This part carries the vertical axis of a phone-tapping robot and forms the front of a carriage on a 20 mm beam. From the beam's centre, u along it and v up, four M5 wheel bolts pass at (±27, ±15.74) mm; the lower two have adjusting bushes with a 7.1 mm collar, centred 0.5 mm further out. A linear guide rail, 9 mm wide and 60 mm long, stands upright on the front, centred at (0, 7), with three M3 screws 20 mm apart in 3.5 mm holes. The stylus may drift sideways by less than 0.1 mm over its 15 mm stroke. On the back, at (0, 69), hangs a motor, 42.3 mm square with a 22 mm pilot and M3 on a 31 mm square. A home switch with two M2 screws, 6.5 mm apart, sits near (28, 66.3) and needs ±1.2 mm of height adjustment. A stalled stylus loads the guide with 4.2 N·m. Twenty a year.

The drift limit decides the guide's seat. The rail's screws have 0.25 mm of play all round. Over 40 mm they would let it lean by 0.5 / 40, which is 0.19 mm over the stroke. So the rail's side lies against two 2 mm dowels, 50 mm apart, and the screws only clamp.

The part is a flat plate of 3 mm 6061-T6, 70 × 114.5 mm, laser-cut and anodised. Axle holes, dowel holes and the guide's M3 threads are made in one jig, so that the guide stands square to the wheels.

The upper axle holes are 5.1 mm and the lower ones 7.2 mm, for the bushes. The motor's 22.3 mm hole centres its pilot, and the plate's top edge ends level with the motor.

The switch sits on two upright slots, 2.4 mm wide, that give the ±1.2 mm. Three 3.4 mm holes run up the left side at u = −25.

The model, in build123d:

```python
"""Front plate."""

import math
from build123d import *

CLEAR = {2: 2.4, 3: 3.4, 4: 4.5, 5: 5.5}
PROFILE = 20
HALF = PROFILE / 2
VEE_W = 9.2
TREAD = 5.6
MINI_D = 15.2
AXLE_HOLE, ECCENTRIC_HOLE, THROW = 5.1, 7.2, 0.5
PRELOAD = 0.06  # the eccentrics press the tyres into the V
MINI_RISE = HALF + MINI_D / 2 - (VEE_W - TREAD) / 2 - PRELOAD
MOTOR_W = 42.3
MOTOR_HOLES = 31
PILOT_D = 22
PILOT_HOLE = PILOT_D + 0.3
PLATE_T, PLATE_R = 3, 3
CARRIAGE_W = 70
CARRIAGE_BOTTOM = -24.5
FRONT_TOP = 90
MINI_SPAN, Y_MOTOR_RISE, MOTOR_GAP = 54, 25.5, 1.2
Z_MOTOR_RISE = Y_MOTOR_RISE + MOTOR_W + MOTOR_GAP
TIE_HOLES = [(-25, v) for v in (37, 55, 75)]
Z_RANGE = (-11, 4)
BLOCK_RISE = 10.5
GUIDE_W = 9
GUIDE_PITCH = 20
GUIDE_RISE = BLOCK_RISE + sum(Z_RANGE) / 2
DOWEL_D = 2
DOWEL_SPAN = 50
DOG_TOP = 56
SWITCH_HOLES = 6.5
PIVOT = (-5.2, 4.4)
LEVER_L = 12.4
LEVER_UP = 1.15
LEVER_AT_STOP = 3.5
SWITCH_BACK = PIVOT[1] + LEVER_L * math.sin(math.radians(LEVER_AT_STOP)) + LEVER_UP * math.cos(math.radians(LEVER_AT_STOP))
Z_SWITCH = (28, DOG_TOP + Z_RANGE[1] + SWITCH_BACK)
Z_SWITCH_FLOAT = 1.2


def span(x0, x1, y0, y1):
    return [(x0, y0), (x1, y0), (x1, y1), (x0, y1)]


def grid(across, along, x=0, y=0):
    return [(x + i * across / 2, y + j * along / 2) for j in (1, -1) for i in (-1, 1)]


def axles(wheel_span, rise):
    """Upper axles, lower axles, and the holes of the lower axles' eccentrics."""
    return ([(s * wheel_span / 2, rise) for s in (-1, 1)], [(s * wheel_span / 2, -rise) for s in (-1, 1)],
            [(s * (wheel_span / 2 + THROW), -rise) for s in (-1, 1)])


def drive_holes(wheel_span, rise, motor_rise):
    """The holes for four wheels and a NEMA 17 motor, by diameter."""
    upper, _, eccentrics = axles(wheel_span, rise)
    return [(AXLE_HOLE, upper), (ECCENTRIC_HOLE, eccentrics), (PILOT_HOLE, [(0, motor_rise)]), (CLEAR[3], grid(MOTOR_HOLES, MOTOR_HOLES, 0, motor_rise))]


def make_plate(outline, holes, slots=(), corner=PLATE_R):
    """holes: (diameter, places); slots: (width, travel, centre), upright."""
    with BuildPart() as part:
        with BuildSketch() as sketch:
            Polygon(*outline, align=None)
            fillet(sketch.vertices(), corner)
            for diameter, places in holes:
                with Locations(*places):
                    Circle(diameter / 2, mode=Mode.SUBTRACT)
            for width, travel, centre in slots:
                with Locations(centre):
                    SlotCenterToCenter(travel, width, rotation=90, mode=Mode.SUBTRACT)
        extrude(amount=PLATE_T)
    return part.part


GUIDE_SCREWS = [(0, GUIDE_RISE + k * GUIDE_PITCH) for k in (-1, 0, 1)]
DOWELS = [((GUIDE_W + DOWEL_D) / 2, GUIDE_RISE + s * DOWEL_SPAN / 2) for s in (-1, 1)]
Z_SWITCH_HOLES = [(Z_SWITCH[0] + s * SWITCH_HOLES / 2, Z_SWITCH[1]) for s in (-1, 1)]

holes = [(3, GUIDE_SCREWS), (DOWEL_D, DOWELS), (CLEAR[3], TIE_HOLES)]  # M3 for the MGN9 rail
slots = [(CLEAR[2], 2 * Z_SWITCH_FLOAT, p) for p in Z_SWITCH_HOLES]  # to set the switch

result = make_plate(span(-CARRIAGE_W / 2, CARRIAGE_W / 2, CARRIAGE_BOTTOM, FRONT_TOP), drive_holes(MINI_SPAN, MINI_RISE, Z_MOTOR_RISE) + holes, slots)
```
